- Carries the load on a ball screw carriage; three per robot, 300 a year.
- Datum: middle of the underside; x along the travel, y across, z up.
- Below: a saddle, 66 wide, M6 at x ±28, y ±25. A nut housing, M6 at x 8, y ±24.5, which must shift until tightened.
- Above, at z 19: a load plate, M6 at x ±32 and ±49, y ±51; 6 mm dowels at x 0, y ±51.
- A sealing strip, 82 wide, runs through lengthwise at z 10.5, over two rollers, 10 x 83.4, their ends chamfered 2 mm, at x ±41, z 5.5, on 4 mm pins.
- End caps: M3 at x ±68, y ±52, z 10. Flags on both sides, y ±59: M3 at x ±7, z 13.5.
- Grease comes in from the sides and leaves below at x ±24, y ±30 and at x 16, y 28.
- Worst load: 680 N m about y, taken by the saddle's screws.

The strip has to pass between the load and the saddle, so the table becomes two bars, 17 mm wide, joined by a low web. I mill it from 6061-T6; the many drilled faces would need the same work on a casting.

- The channel is 84 mm wide. The web is 9 mm thick, 1.5 mm under the strip, and 71 mm long, which leaves open bays for the rollers.
- The four saddle screws are countersunk, so their cones centre the table. The housing's two sit in counterbores with clearance, which lets it shift.
- 680 N m puts 680 / 0.056 / 2 = 6.1 kN on each saddle screw. Over the 17 mm from screw to bar, half the web sees 6,100 x 17 / 479 = 216 MPa, below the yield of about 275.
- Ways drilled from the sides at mid-web take M4 nipples and meet the outlets below.
- Both ends step down to z 10 for the end caps.

CAD program (build123d, mm):

```python
"""Table."""

from functools import cache
from typing import NamedTuple
from build123d import *

PITCH = {3: 0.5, 4: 0.7, 5: 0.8, 6: 1, 8: 1.25}
TAP_DRILL = {3: 2.5, 4: 3.3, 5: 4.2, 6: 5, 8: 6.8}
CLEARANCE = {3: 3.4, 4: 4.5, 5: 5.5, 6: 6.6, 8: 9}
COUNTERBORE = {4: 8, 5: 9.5, 6: 11}
COUNTERSINK = 2.24  # head of ISO 10642, in diameters
DRILL_POINT = 0.6  # of 118 degrees, in radii
LEAD_IN = 0.5
DOWEL, PRESS = 6, 0.02  # the hole that keeps a dowel is reamed this much under its size
REAM_ROOM = 0.6
DOWEL_FLOAT = 1
STRIP_RISE = 11.5
TABLE_WIDTH = 118
TABLE_HEIGHT = 19
TABLE_GAP = 1
TABLE_LENGTH, TABLE_TOP, TABLE_STEP, CHANNEL, WEB, WEB_LENGTH = 148, 124, 10, 84, 9, 71
TABLE_ROWS, TABLE_HOLES = 102, (-49, -32, 32, 49)
GUIDE_SCREW = (68, 52)
CUTTER_CORNER = 3.5  # inside corners, for a 6 mm cutter
ROLLER_D = 10
PIN = 4
LIFT_ROLLER = (41, STRIP_RISE - TABLE_GAP - ROLLER_D / 2)
SADDLE_SCREWS = (56, 50)
HOUSING_LENGTH = 22
HOUSING_AT = -3
HOUSING_SCREWS = 49
GREASE_WAY = 2.8
BLOCK_FEED = (24, 30)
NUT_FEED = (16, 28)
NIPPLE_THREAD = 4
NIPPLE_LENGTH = 5
FLAG_SCREWS = 14
FLAG_SCREW_Z = 13.5
PX = (1, 0, 0)
PY = (0, 1, 0)
PZ = (0, 0, 1)
NY = (0, -1, 0)
NZ = (0, 0, -1)
UP = (Align.CENTER, Align.CENTER, Align.MIN)
SIDES = (-1, 1)
HANDS = ((1, "left"), (-1, "right"))


class Holes(NamedTuple):
    """Like holes in one face. kind: drilled, tapped, counterbored, countersunk (size: the screw's), reamed, bored or slotted."""
    name: str
    kind: str
    size: float
    points: list
    normal: tuple
    depth: float
    blind: bool = False
    sink: float = 0
    reach: float = 0  # of the drill in a blind hole that ends in its point
    along: tuple = PX  # the long way of a slot


def on(point, normal):
    return Location(Plane(point, z_dir=normal))


def square(a, b):
    return [(i * a / 2, j * b / 2) for i, j in ((-1, -1), (1, -1), (1, 1), (-1, 1))]


def drill_depth(holes):
    """Of a blind hole that is tapped or reamed."""
    return holes.reach or holes.depth + (2.5 * PITCH[holes.size] if holes.kind == "tapped" else REAM_ROOM)


def cut(holes):
    """Cuts a set of holes in the piece that is being built."""
    r, depth = holes.size / 2, holes.depth
    if holes.kind == "tapped" and holes.blind:
        core = TAP_DRILL[holes.size] / 2
        wall = [(r, 0), (r, -depth), (core, -depth), (core, -drill_depth(holes))]
    elif holes.kind == "counterbored":
        head, shank = COUNTERBORE[holes.size] / 2, CLEARANCE[holes.size] / 2
        wall = [(head, 0), (head, -holes.sink), (shank, -holes.sink), (shank, -depth)]
    elif holes.kind == "countersunk":
        head, shank = COUNTERSINK * r, CLEARANCE[holes.size] / 2
        wall = [(head, 0), (shank, shank - head), (shank, -depth)]
    elif holes.kind == "reamed" and holes.blind and not holes.reach:
        wall = [(r + LEAD_IN, 0), (r, -LEAD_IN), (r, -depth), (r - 0.1, -depth), (r - 0.1, -drill_depth(holes))]
    elif holes.kind in ("reamed", "bored"):
        wall = [(r + LEAD_IN, 0), (r, -LEAD_IN), (r, -depth)]
    else:
        wall = [(r, 0), (r, -depth)]
    with BuildPart(mode=Mode.PRIVATE) as tool:
        with BuildSketch(Plane.XZ):
            Polygon((0, wall[-1][1] - DRILL_POINT * wall[-1][0] * bool(holes.reach)), *wall[::-1], (0, 0), align=None)
        revolve(axis=Axis.Z)
    with Locations(*[on(point, holes.normal) for point in holes.points]):
        add(tool.part, mode=Mode.SUBTRACT)


def cut_slot(slot):
    with BuildPart(mode=Mode.PRIVATE) as tool:
        with BuildSketch():
            SlotCenterToCenter(DOWEL_FLOAT, slot.size)
        extrude(amount=-slot.depth)
        with BuildSketch():
            SlotCenterToCenter(DOWEL_FLOAT, slot.size + 2 * LEAD_IN)
        extrude(amount=-LEAD_IN, taper=45)
    with Locations(Plane(slot.points[0], x_dir=slot.along, z_dir=slot.normal)):
        add(tool.part, mode=Mode.SUBTRACT)


def drill(table):
    for holes in table.values():
        (cut_slot if holes.kind == "slotted" else cut)(holes)


def hole_table(*sets):
    return {holes.name: holes for holes in sets if holes.points}


def block_feeds(y, z):
    return [(k * BLOCK_FEED[0], y, z) for k in SIDES]


def table_pattern(z):
    return [(x, k * TABLE_ROWS / 2, z) for k in SIDES for x in TABLE_HOLES[::k]]


def table_dowels(z):
    return [(0, k * TABLE_ROWS / 2, z) for k in SIDES]


def table_holes():
    half, bar = TABLE_WIDTH / 2, (TABLE_WIDTH - CHANNEL) / 2
    return hole_table(
        Holes("load", "tapped", 6, table_pattern(TABLE_HEIGHT), PZ, TABLE_HEIGHT),
        Holes("load dowels", "reamed", DOWEL - PRESS, table_dowels(TABLE_HEIGHT), PZ, TABLE_HEIGHT),
        Holes("saddle", "countersunk", 6, [(x, y, WEB) for x, y in square(*SADDLE_SCREWS)], PZ, WEB),  # the four cones centre the table on the saddle
        Holes("housing", "counterbored", 6, [(HOUSING_AT + HOUSING_LENGTH / 2, k * HOUSING_SCREWS / 2, WEB) for k in SIDES], PZ, WEB, sink=6.1),  # they let the housing find its screw
        Holes("grease outlets", "drilled", GREASE_WAY, [(*NUT_FEED, 0), *[p for k in SIDES for p in block_feeds(k * BLOCK_FEED[1], 0)]], NZ, WEB / 2 + LEAD_IN, blind=True),
        Holes("nut nipple", "tapped", NIPPLE_THREAD, [(NUT_FEED[0], half, WEB / 2)], PY, NIPPLE_LENGTH + 2, blind=True, reach=half - NUT_FEED[1] + LEAD_IN),
        *[Holes(f"{hand} nipples", "tapped", NIPPLE_THREAD, block_feeds(k * half, WEB / 2), (0, k, 0), NIPPLE_LENGTH + 2, blind=True, reach=half - BLOCK_FEED[1] + LEAD_IN) for k, hand in HANDS],
        Holes("strip guides", "tapped", 3, [(2 * x, 2 * y, TABLE_STEP) for x, y in square(*GUIDE_SCREW)], PZ, TABLE_STEP),
        Holes("left pins", "reamed", PIN - PRESS, [(k * LIFT_ROLLER[0], half, LIFT_ROLLER[1]) for k in SIDES], PY, bar),
        Holes("right pins", "reamed", PIN - PRESS, [(k * LIFT_ROLLER[0], -half, LIFT_ROLLER[1]) for k in SIDES], NY, bar),
        Holes("left flag", "tapped", 3, [(k * FLAG_SCREWS / 2, half, FLAG_SCREW_Z) for k in SIDES], PY, 6, blind=True),
        Holes("right flag", "tapped", 3, [(k * FLAG_SCREWS / 2, -half, FLAG_SCREW_Z) for k in SIDES], NY, 6, blind=True))


@cache
def make_table():
    with BuildPart() as table:
        Box(TABLE_LENGTH, TABLE_WIDTH, TABLE_STEP, align=UP)
        Box(TABLE_TOP, TABLE_WIDTH, TABLE_HEIGHT, align=UP)
        with Locations((0, 0, WEB)):  # the strip runs between the two mounting bars
            Box(TABLE_LENGTH, CHANNEL, TABLE_HEIGHT, align=UP, mode=Mode.SUBTRACT)
        with BuildSketch():  # bays for the lifting rollers
            with GridLocations(2 * WEB_LENGTH, 1, 2, 1):
                RectangleRounded(WEB_LENGTH, CHANNEL, CUTTER_CORNER)
        extrude(amount=WEB, mode=Mode.SUBTRACT)
        drill(table_holes())
    return table.part


result = make_table()
```
